The hydraulic oil of a drone returns to a welded aluminium can, 150 mm outside with 4 mm walls, and every hose enters from the top. We need the top, 60 a year.

Two dip tubes hang from it, 42 mm to either side of the centre: one 50 mm outside for suction, under an M42 × 2 hose end, and one 40 mm outside for the return, under M33 × 2. Both have 3 mm walls. Four drain hoses, a hose to the accumulator, a sensor and an air vent each need M14 × 1.5, and air gathers in the middle. The fittings seal on the flat outer face, and an M14 hexagon is 19 mm across. A valve limits the pressure to 5 bar.

Nine threads and a pressure of 5 bar ask for a plain thick plate. I cut a disc of 160 mm from 12 mm 6061 by laser, and drill and tap the ports in a jig.

The can is 150 mm outside, so the disc stands out by 5 mm all round and gives the weld a ledge. At 12 mm, an M14 port has eight turns and the M42 port six. Without its holes the disc would see 1.24 × 0.5 × 71² / 12² = 22 MPa. The holes raise that, but it leaves room even for metal softened by welding.

The two large ports sit over their dip tubes, whose bores of 44 and 34 mm let the long studs reach through. The vent is in the centre, where the air gathers. The other six M14 ports lie on a 114 mm circle, four on one side and two on the other, about 30 mm apart, so that neighbouring hexagons can be turned.

CAD program (CadQuery, mm):

```python
"""Reservoir lid."""

import math
import cadquery as cq


def ring(diameter, count, start=0):
    angles = [math.radians(start + 360 * k / count) for k in range(count)]
    return [(diameter / 2 * math.cos(a), diameter / 2 * math.sin(a)) for a in angles]


RESERVOIR_D = 150
RESERVOIR_LID = 12
RETURN_PORT, SUCTION_PORT, AIR_PORT = (0, 42), (0, -42), (0, 0)
*DRAIN_PORTS, LID_BOOST_PORT, OIL_SENSOR_PORT = (ring(114, 12, start=15)[k] for k in (7, 4, 10, 11, 6, 5))
LID_PORTS = {42: [SUCTION_PORT], 33: [RETURN_PORT], 14: [*DRAIN_PORTS, LID_BOOST_PORT, OIL_SENSOR_PORT, AIR_PORT]}


def make_reservoir_lid():
    """The accumulator keeps the reservoir full to its lid and the pump's inlet at 2 to 4 bar; air leaves by the vent in its middle."""
    lid = cq.Workplane("XY").circle(RESERVOIR_D / 2 + 5).extrude(RESERVOIR_LID)
    for size, places in LID_PORTS.items():
        lid = lid.faces(">Z").workplane(origin=(0, 0, RESERVOIR_LID)).pushPoints(places).hole(size)
    return lid


result = make_reservoir_lid()
```
